A gear case in a robot's wrist needs its lid. Three spur gears run behind it in semi-fluid grease, and the case turns over in use, so it must be tight in every position.

The case's machined rim has two round ends of 63 mm radius, 108 mm apart, joined by a slight waist 120 mm across. An O-ring of 2.5 mm cord lies in a groove 1.9 mm deep, whose middle runs 11.7 mm inside the rim's edge. Six M4 threads stand 6 mm inside the edge, at most 92 mm apart: two at the middle of the waist, 54 mm either side of the long axis, and four 46.1 mm either side of it, 33.5 mm beyond the centres of the round ends. When warm, the case reaches 0.2 bar over the air outside.

One gear turns on a pin that is pressed into the case from this side. Its end lies 0.5 mm below the rim, and it must not be able to walk out. The wrist is carried at the far end of the arm, so weight counts. 150 a year.

The lid has to stay flat between screws up to 92 mm apart, or the O-ring loses its squeeze there. That sets the thickness: a 4 mm plate of aluminium 5052-H32, which is light enough for the end of the arm.

It needs no bend and no machining. The flat blank is laser cut to the rim's outline with six 4.5 mm holes, then tumbled and powder coated on its outer face only.

The plate lies metal to metal on the rim. The groove's depth, not the screws' torque, therefore sets the squeeze: (2.5 − 1.9) / 2.5 = 24%. The pressure adds little; 0.02 N/mm² on about 19,000 mm² is 380 N, or 63 N a screw.

The plate has no opening over the pin, so the pin can move 0.5 mm at most before it meets the lid.

The part in build123d (millimetres):

```python
"""Side cover. It lies on the metal of the rim, and is thick enough to keep the O-ring squeezed between its six screws."""

import math
from build123d import *

CLEARANCE = {3: 3.4, 4: 4.5, 5: 5.5, 6: 6.6, 8: 9, 10: 11, 12: 13.5}
CASE_R = 63
CASE_LENGTH = 108
CASE_WAIST = 60
SIDE_COVER = 4
RIM_SCREWS = 6
UP = Plane.XY
CUT = Mode.SUBTRACT


def sin(degrees):
    return math.sin(math.radians(degrees))


def cos(degrees):
    return math.cos(math.radians(degrees))


def polar(r, angle):
    return (r * cos(angle), r * sin(angle))


def circles(d, points=((0, 0),)):
    with BuildSketch() as sketch:
        with Locations(*points):
            Circle(d / 2)
    return sketch.sketch


def prism(sketch, z0, z1, plane=UP, mode=Mode.ADD, taper=0):
    return extrude(plane.offset(z0) * sketch, abs(z1 - z0), dir=plane.z_dir * math.copysign(1, z1 - z0), taper=taper, mode=mode)


SIDE_COVER_SCREWS = [*(polar(CASE_R - RIM_SCREWS, a) for a in (36, 144)), *((side * (CASE_WAIST - RIM_SCREWS), -CASE_LENGTH / 2) for side in (-1, 1)),
                     *((x, z - CASE_LENGTH) for x, z in (polar(CASE_R - RIM_SCREWS, a) for a in (216, 324)))]


def peanut(inset=0):
    """The outline of the gear case: two rounds and a slight waist."""
    r, waist, half = CASE_R - inset, CASE_WAIST - inset, CASE_LENGTH / 2
    hollow = (half**2 + waist**2 - r**2) / (2 * (r - waist))
    x, z = polar(r, -math.degrees(math.atan2(half, waist + hollow)))
    with BuildSketch() as sketch:
        with BuildLine():
            ThreePointArc((x, z), (0, r), (-x, z))
            ThreePointArc((-x, z), (-waist, -half), (-x, -CASE_LENGTH - z))
            ThreePointArc((-x, -CASE_LENGTH - z), (0, -CASE_LENGTH - r), (x, -CASE_LENGTH - z))
            ThreePointArc((x, -CASE_LENGTH - z), (waist, -half), (x, z))
        make_face()
    return sketch.sketch


with BuildPart() as cover:
    prism(peanut(), 0, SIDE_COVER)
    prism(circles(CLEARANCE[4], SIDE_COVER_SCREWS), 0, SIDE_COVER, mode=CUT)

result = cover.part
```
